The gearbox of a recliner drive has two cable ports and uses one. We need a closure for the other, 100,000 a year. The port is a window 7.9 mm wide along the wall and 8 mm deep, half in each of two shells that close on each other; the window narrows to 7.8 mm at its ends. The wall is 2.8 mm thick. The closure goes in while one shell is off, must stay put once both are screwed together, and must come out again if the lead is moved to this port. It keeps out lint and crumbs and carries no load beyond a prod from a finger. There is 5 mm of room outside the wall and 6 mm inside.

Since the two shells close round the port, the plug needs no snap: a shape wider than the window on both sides of the wall is trapped. It is moulded in PP, parted in its middle plane and the same on both halves, so it cannot go in the wrong half first.

The outer cap is 16 x 12 mm and stands 4 mm proud. It overlaps the window by 4 mm along the wall and 2 mm across. The inner plate is 12 x 11 mm and 2 mm thick. Between them is 3.05 mm, which leaves 0.25 mm over the wall, so the plug drops in without force.

Two legs, each about 2 mm thick, pass through the window instead of a solid neck. Their outer faces are 7.7 mm apart, just inside the window.

The part in CadQuery (millimetres):

```python
"""Blanking plug. Shuts the spare cable port: a cap outside, two legs through the wall, a plate inside."""

import cadquery as cq

DRAFT = 1  # degrees
WALL = 2.8
RIB = 2
PORT_W, PORT_HALF = 8, 4  # cable ports in the joint
BLANK_L, BLANK_H, BLANK_HALF = 16, 4, 6

inner = WALL + 0.25

cap = (
    cq.Workplane("XY", origin=(0, -BLANK_H / 2, 0))
    .placeSketch(cq.Sketch().rect(BLANK_L, BLANK_H).vertices().fillet(0.8))
    .extrude(BLANK_HALF, taper=DRAFT)
)
plate = (
    cq.Workplane("XY", origin=(0, inner + RIB / 2, 0))
    .rect(PORT_W + 4, RIB)
    .extrude(BLANK_HALF - 0.5, taper=DRAFT)
)

plug = cap.union(plate)
for way in (1, -1):
    leg = (
        cq.Workplane("XY", origin=(way * (PORT_W / 2 - (0.15 + 2.2) / 2), inner / 2, 0))
        .rect(2.2 - 0.15, inner + 2)
        .extrude(PORT_HALF - 0.05, taper=DRAFT)
    )
    plug = plug.union(leg)

result = plug.mirror("XY", union=True)
```
